In a four-mesh servo gearbox, this wheel takes the drive from the second mesh's pinion at 49:11 and passes 0.32 N m at stall to a pinion of its own. It turns round a fixed tower that stands up inside it. Heights are from the wheel's underside, on its axis.

- Driving pinion: 11 teeth, module 0.3, shift +0.45, thinned by 0.04 mm for backlash, 9 mm away, teeth from -0.3 to 1.6.
- Tower: up to 6.9 mm across as far as 1.7, then 5 mm up to 4.1.
- Own pinion: starts at 4.3. Its lowest 1.5 mm has ten module 0.4 teeth (shift +0.45, thinned by 0.03 mm for backlash) shortened to 4.4 mm across. This is the wheel's only support.
- Next gear's pinion: 6.4 mm across, 9 mm away, from 1.7 upward. Its wheel passes overhead at 6.1.
- Surrounding rim: 15.8 mm inside.

It runs in grease at up to 760 rpm. Make 30,000 a year.

The support is above the tower and the teeth are at its foot, so the wheel becomes a bell.

The tooth force is 0.32 / 0.00735 = 44 N. On a 1.4 mm face that bends the teeth at about 44 / (1.4 × 0.3 × 0.35) = 300 MPa, roughly where free-cutting brass yields. I use 16MnCr5, turned from both sides, hobbed, and case-hardened at the teeth only.

The 49 teeth have a shift of -0.45, which cancels the pinion's and keeps the 9 mm centres. They are 15 mm over the tips. The 1.4 mm face ends 0.3 mm below the next pinion.

The bell is 9.6 mm outside and 7.6 inside. It clears the tower by 0.35 mm and the next pinion by 1 mm. At 5.8 mm high it leaves 0.3 mm under the wheel above. Its 1.5 mm crown has a broached ten-tooth hole, 0.02 mm tight on the pinion's short teeth. The crown stays soft so that it can yield to that press.

CAD program (CadQuery, mm):

```python
"""Second wheel. A bell over the deck's tower."""

import cadquery as cq
from math import acos, cos, degrees, pi, radians, sin, tan

LEAD_IN = 0.3


class Gear:
    def __init__(self, module, teeth, shift, tip_d, thinned=0):
        self.module = module
        self.teeth = teeth
        self.shift = shift
        self.tip_d = tip_d
        self.thinned = thinned  # the backlash of its mesh, all taken off the pinion

    @property
    def root_d(self):
        return self.module * (self.teeth + 2 * self.shift - 2.5)


FAST_WHEEL = Gear(0.3, 49, -0.45, 15)
SECOND_PINION = Gear(0.4, 10, 0.45, 5.1, 0.03)
PRESSURE_ANGLE = 20
END_PLAY = 0.3
WHEEL_GAP = 0.3
FIRST_FACE = 1
SECOND_FACE = 1.4
FIRST_L = 2.9
SECOND_L = 4.2
THIRD_L = 6.8
SECOND_STUB = 4.4
STUB_PRESS = 0.02
BELL_D, BELL_BORE, BELL_TOP = 9.6, 7.6, 1.5
BUSH_FLANGE = 0.2
DECK_SINK = 2.2
FLOOR_Z = -DECK_SINK
FIRST_Z = FLOOR_Z + BUSH_FLANGE + END_PLAY / 3
SECOND_Z = FIRST_Z + FIRST_FACE + WHEEL_GAP
THIRD_Z = FIRST_Z + FIRST_L + END_PLAY / 3
TRAIN_TOP = THIRD_Z + THIRD_L
BELL_H = TRAIN_TOP - SECOND_L + BELL_TOP - SECOND_Z


def polar(radius, angle):
    return radius * cos(radians(angle)), radius * sin(radians(angle))


def flank(gear, tip_d, backlash):
    """Radius and angle from the tooth's middle at the root, and at foot, middle and tip of the involute."""
    alpha = radians(PRESSURE_ANGLE)
    pitch_r = gear.module * gear.teeth / 2
    base_r = pitch_r * cos(alpha)
    half = (gear.module * (pi / 2 + 2 * gear.shift * tan(alpha)) - backlash) / (2 * pitch_r) + tan(alpha) - alpha
    foot = max(base_r, gear.root_d / 2)
    radii = [foot, (3 * foot + tip_d) / 5, tip_d / 2]
    points = [(r, degrees(half - tan(acos(base_r / r)) + acos(base_r / r))) for r in radii]
    flare = degrees(gear.module / 5 / foot) if foot > gear.root_d / 2 else 0  # the root fillet as a straight line
    return [(gear.root_d / 2, points[0][1] + flare), *points]


def teeth(gear, tip_d=None, tight=0):
    """An involute outline with a tooth on +X."""
    root, foot, middle, tip = flank(gear, tip_d or gear.tip_d, gear.thinned + tight)
    step = 360 / gear.teeth
    outline = cq.Workplane("XY").moveTo(*polar(root[0], -root[1]))
    for k in range(gear.teeth):
        rise, fall = (
            [polar(r, k * step + side * angle) for r, angle in (root, foot, middle, tip)] for side in (-1, 1)
        )
        if foot[0] > root[0]:
            outline = outline.lineTo(*rise[1])
        outline = (
            outline.threePointArc(rise[2], rise[3])
            .threePointArc(polar(tip[0], k * step), fall[3])
            .threePointArc(fall[2], fall[1])
        )
        if foot[0] > root[0]:
            outline = outline.lineTo(*fall[0])
        outline = outline.threePointArc(
            polar(root[0], (k + 0.5) * step), polar(root[0], (k + 1) * step - root[1])
        )
    return outline.close()


def stub_socket(pinion, stub_d, press=STUB_PRESS):
    """The toothed hole of a wheel: a press fit on its pinion's shortened teeth."""
    return teeth(pinion, stub_d - press, press)


bell = cq.Workplane("XY").circle(BELL_D / 2).extrude(BELL_H).faces(">Z").edges().chamfer(LEAD_IN)
bore = cq.Workplane("XY").circle(BELL_BORE / 2).extrude(BELL_H - BELL_TOP)

wheel = (
    teeth(FAST_WHEEL)
    .extrude(SECOND_FACE)
    .union(bell)
    .cut(bore)
    .cut(stub_socket(SECOND_PINION, SECOND_STUB).extrude(BELL_H))
)

result = wheel
```
